This part closes the bottom of a gate operator's cabinet just above a damp concrete pad and lets two conduits through. Measured from the cabinet's centre, the side walls' inner faces are at x = ±156 mm, the rear wall is at y = 187.5 and a front foot at y = -184.2; M5 screws pass through each side wall at y = ±139, 27 mm above the pad. The conduits, up to 27 mm across, rise at (-108, -140) and (120, -140), each up to 10 mm out of place. The part goes in from the front and is lowered past a fixed lock strike, 24 mm wide and centred on x = 28, whose arm reaches back to y = -162.2 at 78 mm height. Yearly need: 1,500.

Damp concrete below and no appearance to keep up suggest galvanised sheet without paint: DX51D, 1.5 mm, cut by laser and bent twice into a channel.

It is 311 mm wide, which leaves 0.5 mm at each wall for sliding in, and 360 mm long in the 371.7 mm available. The flanges stand 32 mm high and take the M5 screws in 6 mm holes. These lie 19 mm above the underside, so the floor hangs 8 mm clear of the pad.

Each conduit gets a window of 50 x 60 mm with 12 mm corners. A 27 mm conduit can stand 11 mm off centre in the narrow direction.

The strike's arm overhangs the front edge by 17.8 mm. A notch 28 mm wide and 22 mm deep lets the pan drop past it with 2 mm at each side and 4 mm behind.

The part in FreeCAD (millimetres):

```python
"""Floor pan. The origin is the cabinet's centre, at the height of the pan's underside, PAN_Z above the pad."""

import FreeCAD as App
import Part
from FreeCAD import Vector

PLATE = 3
SHEET = 1.5
WIDTH = 318
INSIDE, SIDE_PLAY = WIDTH - 2 * PLATE, 0.5
CHANNEL_W = INSIDE - 2 * SIDE_PLAY  # the pan slides in; its screws take up the play
PAN_SCREWS = [(y, 27) for y in (-139, 139)]
PAN_Z, PAN_L, PAN_FLANGE = 8, 360, 32
STUB_UP, STUB_UP_Y = (50, 60), -140  # windows in the pan for the conduits that rise from the pad
STRIKE_X, STRIKE_W, STRIKE_ARM = 28, 24, 22
MAINS_WAY = (-108, -134)
SIGNAL_WAY = (120, -134)
SIGNAL_ENTRY = (SIGNAL_WAY[0], -154)  # only the x of these places a window; its y is STUB_UP_Y


def rounded_block(width, bottom, radius):
    """A block as long as the pan, up to the flanges' top, its two long bottom edges rounded."""
    block = Part.makeBox(
        width, PAN_L, PAN_FLANGE - bottom, Vector(-width / 2, -PAN_L / 2, bottom)
    )
    edges = [
        e
        for e in block.Edges
        if abs(e.CenterOfMass.y) < 1e-4 and abs(e.CenterOfMass.z - bottom) < 1e-4
    ]
    return block.makeFillet(radius, edges)


inside = rounded_block(CHANNEL_W - 2 * SHEET, SHEET, SHEET)
screw_holes = [
    Part.makeCylinder(3, INSIDE, Vector(-INSIDE / 2, y, z - PAN_Z), Vector(1, 0, 0))
    for y, z in PAN_SCREWS
]
windows = []
for x, y in (MAINS_WAY, SIGNAL_ENTRY):
    window = Part.makeBox(
        STUB_UP[0], STUB_UP[1], SHEET, Vector(x - STUB_UP[0] / 2, STUB_UP_Y - STUB_UP[1] / 2, 0)
    )
    upright = [e for e in window.Edges if e.BoundBox.ZLength > SHEET / 2]
    windows.append(window.makeFillet(12, upright))
# passes the strike on its way in
strike_notch = Part.makeBox(
    STRIKE_W + 4,
    2 * STRIKE_ARM,
    2 * SHEET,
    Vector(STRIKE_X - (STRIKE_W + 4) / 2, -PAN_L / 2 - STRIKE_ARM, -SHEET),
)

pan = rounded_block(CHANNEL_W, 0, 2 * SHEET).cut(inside)
for tool in screw_holes + windows + [strike_notch]:
    pan = pan.cut(tool)

result = pan.removeSplitter()
Part.show(result)
```
